Design the piece that turns a lead screw's rotation into the pull that bends a prosthetic finger. Datum: the axis of the cross pin that it pulls; z points toward the knuckle.

- Screw: M4 x 0.7, stainless, on z, from below. Its tip lies 11.5 mm below the datum with the finger open and 2.2 mm below with it shut.
- Pin: 2 mm, along y. It carries a link on each side, with inner faces 6.1 mm apart, and must swivel.
- Channel: 6.1 x 6.1 mm, square to the links, centred on the screw. It must keep the piece from turning. Its floor is 18.2 mm below the datum with the finger shut.
- Homing: with the finger open, a fixed stop lies 3.95 mm above the datum.
- Pull: up to 250 N open, 270 N shut. Greased.
- Needed: 1,200 a year.

The channel asks for a square that slides, and the screw for a metal that runs on stainless steel. Drawn 6 mm phosphor bronze bar gives both. It is sawn to length, drilled, reamed and tapped, and 0.05 mm of play on each side lets it slide without turning.

The body reaches 16 mm below the pin. With the finger open, the screw's tip is still 4.5 mm deep in it, which is over five full turns after the chamfers. At 250 N their flanks see roughly 11 MPa. With the finger shut the lower end stays 2.2 mm off the channel's floor.

The thread is 14.2 mm long and ends 1.8 mm below the pin's axis, just past the screw's highest point. The 3.3 mm core hole runs right through, so the tap has a free way and chips fall out.

The pin's hole is 2.05 mm, for a swivelling fit. Above it a 3.8 mm head meets the fixed stop 0.15 mm past the open position, where the drive is homed.

The model, in build123d:

```python
"""Nut."""

from build123d import *

PITCH = {1.6: 0.35, 2: 0.4, 2.5: 0.45, 3: 0.5, 4: 0.7, 5: 0.8, 6: 0.5}  # coarse threads, but for M6, which is not used here
CORE = {1.6: 1.25, 2: 1.6, 2.5: 2.05, 3: 2.5, 4: 3.3, 5: 4.2, 6: 5.5}
PIN_D = 2
RUN = 0.05
LEAD_IN = 0.3
PIN_LEAD_IN = 0.2
SCREW_D = 4
NUT_W, NUT_HEAD, NUT_L, NUT_THREAD = 6, 3.8, 16, 14.2  # its head meets the fixed stop 0.15 past the open position
Y = Vector(0, 1, 0)
Z = Vector(0, 0, 1)
UP = (Align.CENTER, Align.CENTER, Align.MIN)


def block(x0, x1, y0, y1, z0, z1):
    return Solid.make_box(x1 - x0, y1 - y0, z1 - z0, Plane((x0, y0, z0)))


def bore(at, along, d, depth):
    with Locations(Plane(at, z_dir=along)):
        Cylinder(d / 2, depth, align=UP, mode=Mode.SUBTRACT)


def mouth(at, along, d, size=LEAD_IN):
    """A lead-in chamfer on a bore."""
    with Locations(Plane(at, z_dir=along)):
        Cone(d / 2 + size, d / 2, size, align=UP, mode=Mode.SUBTRACT)


def tapped(at, along, d, depth, through=0):
    """A threaded hole; its core goes on for the tap's lead, or right through."""
    bore(at, along, d, depth)
    bore(at, along, CORE[d], through or depth + 3 * PITCH[d])


with BuildPart() as nut:
    add(block(-NUT_W / 2, NUT_W / 2, -NUT_W / 2, NUT_W / 2, -NUT_L, NUT_HEAD))
    tapped((0, 0, -NUT_L), Z, SCREW_D, NUT_THREAD, through=NUT_L + NUT_HEAD)
    mouth((0, 0, -NUT_L), Z, SCREW_D, PIN_LEAD_IN)
    bore((0, -NUT_W, 0), Y, PIN_D + RUN, 2 * NUT_W)
    mouth((0, -NUT_W / 2, 0), Y, PIN_D + RUN, PIN_LEAD_IN)

result = nut.part
```
